The rear end of a 35 mm square stepper motor needs a cover that seats the rear rotor bearing against 375 N of thrust, 1.2 kN in a collision, and lets the winding connections out at one side. Going rearward from the stator stack's end, the 17 mm bearing lies from -1 to 5 mm with a 14 mm bore in its outer ring, a turning lock nut 9.2 mm across its corners and the screw's end follow up to 7.6 mm, and winding ends fill an eight-sided ring 21.8 to 30.6 mm across flats up to 4.3 mm; the stack's bore is 20 mm, and the rotor clears it by 0.05 mm. Four M3 tie screws with heads 4.8 x 1.8 mm enter from behind on a 26 mm square, a circuit board up to 15 mm wide leaves through one side at 3 to 3.8 mm, and a cable cover there needs M2 threads at 3 mm, 9.5 mm either side of the axis; 2,000 a year.

I cast this cover in A380, since the pocket round the bearing boss and the gap for the board then come out of the die. It is 8 mm deep, so the lock nut and the screw's end stay inside.

The bearing seat ends in a shoulder with a 14 mm hole through it. The shoulder supports the outer ring alone, and the nut turns freely in the hole. It is 3 mm thick, so a 1.2 kN blow shears it at 1,200 / (π × 17 × 3) = 7.5 MPa. A turned spigot of 19.98 mm centres the cover in the stack's bore, which the small rotor gap demands.

The notch for the board is 15.2 mm wide and 5.6 mm deep, open toward the stack so that the cover slides on over the board. It leaves 1.8 mm above the board for solder and insulation distance.

The cast sides have 1° of draft, so the cable cover's seat is milled square. Counterbores 2.4 mm deep sink the tie screws' heads.

The model, in FreeCAD:

```python
"""Rear cap."""

import math
import FreeCAD as App
import Part
from FreeCAD import Vector

WIDTH = 35  # side of the motor's square
EDGE = 0.3  # chamfer on machined edges
PITCH = {1.6: 0.35, 2: 0.4, 3: 0.5}  # ISO metric coarse
BOLT_SQUARE = 26
BOLTS = [(i * BOLT_SQUARE / 2, j * BOLT_SQUARE / 2) for i, j in ((1, 1), (-1, 1), (-1, -1), (1, -1))]
CAP_T, CAP_CORNER, CAP_BLEND = 8, 2.1, 0.3
CAP_DRAFT, CORE_DRAFT = 1, 3
POCKET_AF, POCKET_DEPTH, POCKET_R = 31.5, 5, 1  # room for the end turns
BOSS_D, SPIGOT_D, SPIGOT_H, SPIGOT_RUNOUT = 20.4, 19.98, 1, 0.25  # centres the cap in the stator's honed bore
MOTOR_BEARING = (6, 17, 6)  # 706A, angular contact, two face to face: bore, outside, width
RACE_D = 14
TIE_HOLE = 3.2
TIE_SINK, TIE_SINK_DEPTH = 6.2, 2.4
NOTCH_W, NOTCH_IN, NOTCH_DEPTH = 15.2, 11.4, 5.6  # the lead board passes here, its solder 1.2 off the metal
POLES = 8
HALF_POLE = 180 / POLES
HOOD_SCREW_X = -3
HOOD_SCREW_Y = 9.5

UP = Vector(0, 0, 1)
RIGHT = Vector(1, 0, 0)


def polar(r, angle):
    return r * math.cos(math.radians(angle)), r * math.sin(math.radians(angle))


def seat(d, depth, origin, way, lead_in=EDGE):
    """The room of a bore with a lead-in, from the origin the given way."""
    mouth = Part.makeCone(d / 2 + lead_in, d / 2, lead_in, origin, way)
    return mouth.fuse(Part.makeCylinder(d / 2, depth - lead_in, origin + way * lead_in, way))


def clipped_square(side, corner):
    a, b = side / 2, side / 2 - corner
    return [(a, -b), (a, b), (b, a), (-b, a), (-a, b), (-a, -b), (-b, -a), (b, -a)]


def octagon(across_flats):
    return [polar(across_flats / 2 / math.cos(math.radians(HALF_POLE)), HALF_POLE * (2 * k + 1)) for k in range(POLES)]


def outline(z, corners):
    """A closed wire through the corners at height z."""
    points = [Vector(x, y, z) for x, y in corners]
    return Part.makePolygon(points + points[:1])


def tapered(*levels):
    """A solid with flat sides through (z, corners) levels."""
    return Part.makeLoft([outline(z, corners) for z, corners in levels], True, True)


def edges_at(shape, z):
    return [e for e in shape.Edges if abs(e.CenterOfMass.z - z) < 0.001]


def cap_casting():
    """The cap as cast: the drafted square, the pocket for the end turns and the bearing boss."""
    inset = CAP_T * math.tan(math.radians(CAP_DRAFT))
    top = clipped_square(WIDTH - 2 * inset, CAP_CORNER - (2 - math.sqrt(2)) * inset)
    cap = tapered((0, clipped_square(WIDTH, CAP_CORNER)), (CAP_T, top))
    cap = cap.makeFillet(CAP_BLEND, edges_at(cap, CAP_T))
    lean = math.tan(math.radians(CORE_DRAFT))
    pocket = tapered((0, octagon(POCKET_AF)), (POCKET_DEPTH, octagon(POCKET_AF - 2 * lean * POCKET_DEPTH)))
    pocket = pocket.cut(Part.makeCone(BOSS_D / 2, BOSS_D / 2 + lean * POCKET_DEPTH, POCKET_DEPTH))
    pocket = pocket.makeFillet(POCKET_R / 2, edges_at(pocket, POCKET_DEPTH))
    return cap.cut(pocket)


def cap_body():
    """The casting with the end of its boss turned to a spigot."""
    r = SPIGOT_D / 2
    cap = cap_casting().cut(Part.makeCylinder(BOSS_D / 2 + 1, SPIGOT_RUNOUT))
    tip = Part.makeCone(r - EDGE / 2, r, EDGE / 2, Vector(0, 0, -SPIGOT_H))
    spigot = Part.makeCylinder(r, SPIGOT_H - EDGE / 2 + SPIGOT_RUNOUT, Vector(0, 0, EDGE / 2 - SPIGOT_H))
    return cap.fuse(spigot.fuse(tip)).removeSplitter()


def board_notch():
    """The gap in the rear cap's -x wall, open toward the stack."""
    lean, outer = math.tan(math.radians(CORE_DRAFT)), -WIDTH / 2 - 1

    def level(z, s):
        inner, half = s - NOTCH_IN, NOTCH_W / 2 + s
        return z, [(outer, -half), (inner, -half), (inner, half), (outer, half)]

    return tapered(level(0, lean * NOTCH_DEPTH), level(NOTCH_DEPTH, 0))


side = WIDTH / 2 - CAP_CORNER
cap = cap_body()

# the hood's seat is milled square
hood_seat = outline(0, [(-WIDTH / 2, -side), (-WIDTH / 2 + 0.5, -side - 0.3), (-WIDTH / 2 + 0.5, side + 0.3), (-WIDTH / 2, side)])
cap = cap.fuse(Part.Face(hood_seat).extrude(UP * CAP_T)).removeSplitter()

cap = cap.cut(board_notch())
cap = cap.cut(seat(MOTOR_BEARING[1], MOTOR_BEARING[2], Vector(0, 0, -SPIGOT_H), UP))
cap = cap.cut(Part.makeCylinder(RACE_D / 2, CAP_T + SPIGOT_H, Vector(0, 0, -SPIGOT_H)))
for x, y in BOLTS:
    cap = cap.cut(Part.makeCylinder(TIE_HOLE / 2, CAP_T, Vector(x, y, 0)))
    cap = cap.cut(Part.makeCylinder(TIE_SINK / 2, TIE_SINK_DEPTH, Vector(x, y, CAP_T - TIE_SINK_DEPTH)))
for way in (-1, 1):
    origin = Vector(-WIDTH / 2, way * HOOD_SCREW_Y, -HOOD_SCREW_X)
    cap = cap.cut(seat(2, WIDTH / 2 - BOSS_D / 2, origin, RIGHT, PITCH[2] / 4))  # M2, through into the pocket

result = cap.removeSplitter()
Part.show(result)
```
